- One side of the head on a telescopic boom. Over its sheave, a poker's cable turns from level to straight down.
- Datum: the sheave's axis, on a 12 mm pin held by both sides.
- Sheave: 120 mm in diameter, between sides 60 mm apart.
- Boom tube: 60 mm square, front end 95 mm behind, axis 45 mm below.
- Drive's 20 mm cross shaft: 127 behind, 31 below, 3 kN.
- Hanging guide frame: M6 screws 62 and 86 behind, 58 below.
- M12 proximity switch: 53 ahead, 63 below.
- A front buffer plate closes the head, 71 ahead.
- With the boom drawn in, its scraper stands 152 behind.
- Cable pull: up to 850 N. The cable hangs 55 ahead.
- Slurry and knocks.
- 180 a year.

Everything at the boom's tip hangs from the two side plates, so the holes come first and the outline joins them. I cut it from 3 mm S235.

The cable's two legs press the sheave with 850 × √2 = 1,200 N, or 600 N a side. On a 12 mm pin in 3 mm steel that is 17 MPa. At the tube's end the plate is about 75 mm high. On each side the pin presses 425 N down, 95 mm ahead of that section, and 425 N back, 38 mm above its middle, which eases the bending. So 425 N × 57 mm gives 9 MPa there, and the thrust adds 2 MPa, before the screw holes.

The rear overlaps the tube by 48 mm for welding and stops 9 mm short of the scraper. From the tube, the top edge slopes up to 33 mm above the sheave's axis.

The laser also cuts the shaft's 20.2 mm hole, the switch's 12.4 mm hole and two holes for captive M6 nuts. Welding could misalign the pin's bores, so both sides are reamed in line afterwards. Cut at its finished 12 mm, the bore would leave the reamer nothing to cut. So the laser cuts it at 11 mm, which leaves 0.5 mm all round, and it is drilled and reamed to 12 mm once the head is welded. The other side's bore needs the same 11 mm.

The model, in CadQuery:

```python
"""Right nose cheek."""

import cadquery as cq

CLINCH = {4: 5.4, 5: 6.4, 6: 8.7}
INNER = 60
INNER_Y = (-700, -4)
ACTUATOR_Z = 14
ACTUATOR_Y = (-668, -10)
BOSS_D = 20
CABLE_D, POKER_Y = 14, -850
NOSE_Y = (-866, -652)
NOSE_Z = (-30, 78)
NOSE_T = 3
SHEAVE_ROOT_R = 48
SHEAVE_Z = 45
SHEAVE_BEARING = (12, 28, 8)
REAM_STOCK = 1  # left on the diameter of the load pin's bores, to be drilled and reamed out after welding
SHEAVE_Y = POKER_Y + SHEAVE_ROOT_R + CABLE_D / 2
SWITCH_AT = (POKER_Y + 2, -18)  # faces the poker's gland at the top of its lift, 2.5 away
GUIDE_SCREWS = ((-733, -13), (-709, -13))


def shifted(points, du=0, dv=0):
    return [(u + du, v + dv) for u, v in points]


def nose_cheek(cutouts):
    """Measured from the sheave's axis. The load pin's two bores are reamed in line after welding."""
    (front, rear), (bottom, top) = NOSE_Y, NOSE_Z
    profile = shifted(
        [(front, bottom), (rear, bottom), (rear, INNER / 2), (INNER_Y[0] + 20, INNER / 2), (SHEAVE_Y + 50, top), (front, top)],
        -SHEAVE_Y, -SHEAVE_Z,
    )
    step, brow = profile[3], profile[4]
    plate = (
        cq.Workplane("YZ", origin=(-NOSE_T / 2, 0, 0))
        .polyline(profile).close()
        .extrude(NOSE_T)
        .edges("|X and >Y").fillet(4)
        .edges(cq.selectors.NearestToPointSelector((0, *step))).fillet(10)
        .edges(cq.selectors.NearestToPointSelector((0, *brow))).fillet(20)
        .faces(">X").workplane(origin=(0, 0, 0))
    )
    for points, d in (
        ([(SHEAVE_Y, SHEAVE_Z)], SHEAVE_BEARING[0] - REAM_STOCK),
        ([(ACTUATOR_Y[0], ACTUATOR_Z)], BOSS_D + 0.2),
        (GUIDE_SCREWS, CLINCH[6]),
        *cutouts,
    ):
        plate = plate.pushPoints(shifted(points, -SHEAVE_Y, -SHEAVE_Z)).hole(d)
    return plate


result = nose_cheek([([SWITCH_AT], 12.4)])
```
